For the cab of a 1/14 scale vehicle we need a steering wheel, as scenery only: it doesn't turn. The full-size wheel would be 350 mm across, with three spokes.

It sits on the steering column. The column ends in a 4 mm round shoulder, from which a pin 2.4 mm across and 2 mm long stands up; take the shoulder and the pin's axis as datum. The driver's arm rests and the windscreen are both more than 23 mm from the axis. It is seen through clear panes from close by, so the top should look finished. It must stand being poked by a finger. One per vehicle, 200 a year.

At 1/14 scale 350 mm becomes 25 mm. The wheel is 25.2 mm across, which leaves more than 10 mm to the arm rests and the windscreen.

A round rim, thin spokes and a hub in one piece suit resin printing, with no tool to pay for at 200 a year. The rim is 2.2 mm thick. Three spokes, 3 mm wide and 2 mm deep, join it to a 6.5 mm hub. A finger sets their size: a poke of 10 N on the rim at a spoke, 8.25 mm from the hub, puts 41 MPa on the spoke's root if it bears the load alone, where common printing resin breaks at some 50 to 80 MPa. Spokes 2 mm wide and 1.2 mm deep would bear 172 MPa, and still about 108 MPa if a rigid rim shared the load out.

The hub sits on the column's shoulder and is glued. Its 2.6 mm hole takes the 2.4 mm pin with room for glue, and is 2.2 mm deep, so the pin can't hold the hub off its seat. The hole stops 1.2 mm below the top, which stays closed and chamfered where people look.

CAD program (CadQuery, mm):

```python
"""Steering wheel. z runs up the pin's axis; the origin is in the middle of the rim, 2 mm above the column's shoulder."""

import cadquery as cq

wheel = cq.Workplane("XZ").center(11.5, 0).circle(1.1).revolve(360, (-11.5, 0), (-11.5, 1))

# spokes, stout enough for a finger
spoke = cq.Workplane("XY").box(11.5, 3, 2, centered=(False, True, True))
for a in (90, 210, 330):
    wheel = wheel.union(spoke.rotate((0, 0, 0), (0, 0, 1), a))

hub = cq.Workplane("XY", origin=(0, 0, -2)).circle(6.5 / 2).extrude(3.4).edges("%CIRCLE").chamfer(0.4)
bore = cq.Workplane("XY", origin=(0, 0, 0.2)).circle(2.6 / 2).extrude(-3)
wheel = wheel.union(hub).cut(bore)

result = wheel
```
